A hardened drum, 24 mm across and 21 mm long, must turn freely one way and be held the other way, in the brake of a bed's push rod. Seen from its rear end, it turns anticlockwise when the load is lifted, where drag should stay near 0.25 N m, and clockwise in lowering, where it must stand against 5.2 N m at a greased friction of 0.08. The piece that does this sits on the drum inside a fixed shroud with a 29 mm bore. It is anchored in a notch 2.4 mm wide in that shroud, 3 mm to one side of the axis and about 1.2 mm from the drum's rear end, with the reaction about 17 mm from the axis. On the side nearer the axis the notch's inner corner is bevelled by about 1.1 mm at 45°, which leaves room for a bend. The yearly number is 50,000.

A wrap spring does this without any control. It is wound right-handed from its anchored leg, so clockwise turning pulls the coils tight and anticlockwise turning loosens them.

Eight coils multiply the grip by e^(0.08 × 2π × 8) = 56, so 0.25 N m of slip can lock about 14 N m. The free bore is wound 0.25 mm under the drum and has to be gauged, as it sets the drag.

The leg takes the whole reaction, 5200 / 17 = about 306 N, and bends under it. I therefore use rectangular spring wire, 2.2 mm deep radially and 2 mm wide, which fills the shroud to within about 0.3 mm. The reaction acts 3.9 mm outside the middle of the coiled wire, which makes 1190 N mm. With the bend's curve, the wire's rounded edges and the direct pull I estimate 1150 MPa at the inside of the bend, and more if friction rises, so this needs a test. At a pitch of 2.35 mm the coils just fit the drum's length.

The model, in CadQuery:

```python
"""Brake spring. Drawn as it sits on the drum; its leg lies at z = 0 and points to +x."""

import math

import cadquery as cq

DRUM_D = 24
BRAKE_WIRE, BRAKE_WIDTH, BRAKE_EDGE = 2.2, 2, 0.4  # rectangular wire: across the drum, along it, and its edges' radius
BRAKE_COILS = 8
BRAKE_PITCH = 2.35
BRAKE_BEND = 3
BRAKE_LEG = 3
BRAKE_R = (DRUM_D + BRAKE_WIRE) / 2

section = cq.Sketch().rect(BRAKE_WIRE, BRAKE_WIDTH).vertices().fillet(BRAKE_EDGE)

helix = cq.Wire.makeHelix(BRAKE_PITCH, BRAKE_COILS * BRAKE_PITCH, BRAKE_R)
coils = (
    cq.Workplane("XZ", origin=(BRAKE_R, 0, 0))
    .placeSketch(section)
    .sweep(helix, isFrenet=True)
)

bend = BRAKE_BEND * math.sqrt(0.5)
leg_path = (
    cq.Workplane("XY")
    .moveTo(BRAKE_R, 0)
    .threePointArc(
        (BRAKE_R + BRAKE_BEND - bend, -bend),
        (BRAKE_R + BRAKE_BEND, -BRAKE_BEND),
    )
    .lineTo(BRAKE_R + BRAKE_BEND + BRAKE_LEG, -BRAKE_BEND)
)
leg = (
    cq.Workplane("XZ", origin=(BRAKE_R, 0, 0))
    .placeSketch(section)
    .sweep(leg_path)
)

result = coils.union(leg)
```
